Could you draw the bottom of a slide-in drone battery? Datum: craft centre on the ground, y aft, z up, mm.

The battery's shell, of flame-retardant PC-ABS, is 19.4 wide and runs from y -23.2 to 49.3, open at z 24.2. Its walls are 1 thick, with a rebate inside the lower rim: 18.3 wide, y -22.2 to 48.75, 0.65 deep. The joint must be permanent. The cells, 30 g, lie from y -14 to 47.5. They are taped to your inner face at z 25.2, with tape 0.05 thick that ends at y 40, and foam presses them down.

In the nose the shell has a notch 16.2 wide. Close it below the main socket, whose underside is at z 28.5, but leave open a small charging socket, 4.6 x 2.4, centred at z 26.9.

Underneath, the battery slides on rails at z 24.2 that end at y 43, above a deck at z 23. Pushed in tail first, it must be refused. Let the inside breathe. Yearly quantity 12,000.

I use flame-retardant PC-ABS, because it lies against lithium cells and a permanent joint is simplest as an ultrasonic weld between like plastics. It is injection moulded.

The lid is a 1 mm plate with a 0.5 mm flange that drops into the shell's rebate. A ridge runs along both sides and the tail; welded, it is a bead 0.15 mm high that fills the rest of the rebate. The model shows it welded. The mould must make it 0.28 mm high with a sharp crest, so that 0.13 mm melts down; moulded at 0.15 mm, it would have nothing to melt. The flat inner face takes the tape.

At the nose an upright tab closes the notch to just under the main socket, with a cut-out round the charging socket. The lower front edge is bevelled to ride up onto the rails.

A key 8 mm wide and 1 mm high hangs under the tail at y 47.2. Nose first, it stays behind the rails' end. Tail first, it runs into the rails. Two 1.2 mm holes let the inside breathe. They open at y 43.3 under the cells, which lie only 0.05 mm above them and could shut them. So a groove 1 mm wide and 0.4 mm deep runs in the inner face from each hole to the plate's tail edge, 0.75 mm past the cells' end, and stays open there.

The model, in CadQuery:

```python
"""Pack lid. As welded."""

import cadquery as cq

DRAFT = 1
RAIL_TOP = 24.2
BLADE_Z = 31.2
BLADE_BODY = (14.8, 5.4)
PACK_HALF = 9.7
PACK_FRONT = -23.2
PACK_REAR = 49.3
PACK_Z = RAIL_TOP
PACK_WALL = 1
PACK_DRAFT = 0.5
LID_TOP = PACK_Z + 1
PORT_HALF = BLADE_BODY[0] / 2 + 0.7
SKIRT = 0.55
FLANGE_TOP = PACK_Z + 0.5
BEAD_W = 0.35
BEAD_H = 0.15
PACK_KEY, KEY_Y = (8, 1.2, 1), PACK_REAR - 2.1  # under the tail: width, length, height, and its middle
BALANCE_Z = 26.9
BALANCE_BODY = (4.6, 2.4)


def oblong(x0, x1, y0, y1):
    return [(x0, y0), (x1, y0), (x1, y1), (x0, y1)]


def drafted(points, z0, z1, angle=DRAFT):
    """An outline at z0, extruded to z1; its walls lean in by angle."""
    return cq.Workplane("XY", origin=(0, 0, z0)).polyline(points).close().extrude(z1 - z0, taper=angle)


def pack_plan(inset):
    return oblong(-PACK_HALF + inset, PACK_HALF - inset, PACK_FRONT + inset, PACK_REAR - inset)


def pack_chin():
    """The lead-in under the nose, which shell and lid share."""
    return (
        cq.Workplane("YZ")
        .polyline([(PACK_FRONT - 0.1, PACK_Z), (PACK_FRONT + PACK_WALL, PACK_Z), (PACK_FRONT - 0.1, PACK_Z + PACK_WALL + 0.1)])
        .close()
        .extrude(PACK_HALF + 1, both=True)
    )


def lid_plan(inset):
    return oblong(-PACK_HALF + SKIRT + inset, PACK_HALF - SKIRT - inset, PACK_FRONT + PACK_WALL + inset, PACK_REAR - SKIRT - inset)


def pack_lid(ridge, crest):
    """The lid with a ridge of this height and crest along its sides and tail."""
    half, (key_w, key_l, key_h) = PORT_HALF - 0.3, PACK_KEY
    (left, front), _, (right, rear), _ = lid_plan(0.08 + BEAD_W / 2)

    lid = drafted(pack_plan(PACK_WALL + 0.05), PACK_Z, LID_TOP, PACK_DRAFT)
    lid = lid.union(drafted(lid_plan(0.05), PACK_Z, FLANGE_TOP, PACK_DRAFT))

    rim = cq.Workplane("XY", origin=(0, 0, FLANGE_TOP)).polyline([(right, front), (right, rear), (left, rear), (left, front)])
    section = [(right - BEAD_W / 2, 0), (right + BEAD_W / 2, 0), (right + crest / 2, ridge), (right - crest / 2, ridge)]
    bead = cq.Workplane("XZ", origin=(0, front, FLANGE_TOP)).polyline(section).close().sweep(rim, transition="right")
    lid = lid.union(bead)

    # shuts the port round the charger's socket
    tab = drafted(
        oblong(-half, half, PACK_FRONT + 0.05, PACK_FRONT + PACK_WALL + 0.6),
        PACK_Z,
        BLADE_Z - BLADE_BODY[1] / 2 - 0.15,
        PACK_DRAFT,
    ).cut(
        drafted(
            oblong(-BALANCE_BODY[0] / 2 - 0.3, BALANCE_BODY[0] / 2 + 0.3, PACK_FRONT - 1, PACK_FRONT + 3),
            BLADE_Z,
            BALANCE_Z - BALANCE_BODY[1] / 2 - 0.15,
        )
    )
    lid = lid.union(tab).cut(pack_chin())

    # tail first, this key meets the dock's rails
    lid = lid.union(drafted(oblong(-key_w / 2, key_w / 2, KEY_Y - key_l / 2, KEY_Y + key_l / 2), PACK_Z, PACK_Z - key_h))

    # breather holes
    lid = (
        lid.copyWorkplane(cq.Workplane("XY", origin=(0, 0, LID_TOP)))
        .pushPoints([(side * 2.5, PACK_REAR - 6) for side in (1, -1)])
        .hole(1.2)
    )
    for side in (1, -1):  # grooves from the breather holes to past the cells' end, as the cells can shut the holes
        lid = lid.cut(drafted(oblong(side * 2.5 - 0.5, side * 2.5 + 0.5, PACK_REAR - 6, PACK_REAR - PACK_WALL), LID_TOP, LID_TOP - 0.4))
    return lid


result = pack_lid(BEAD_H, BEAD_W - 0.05)
```
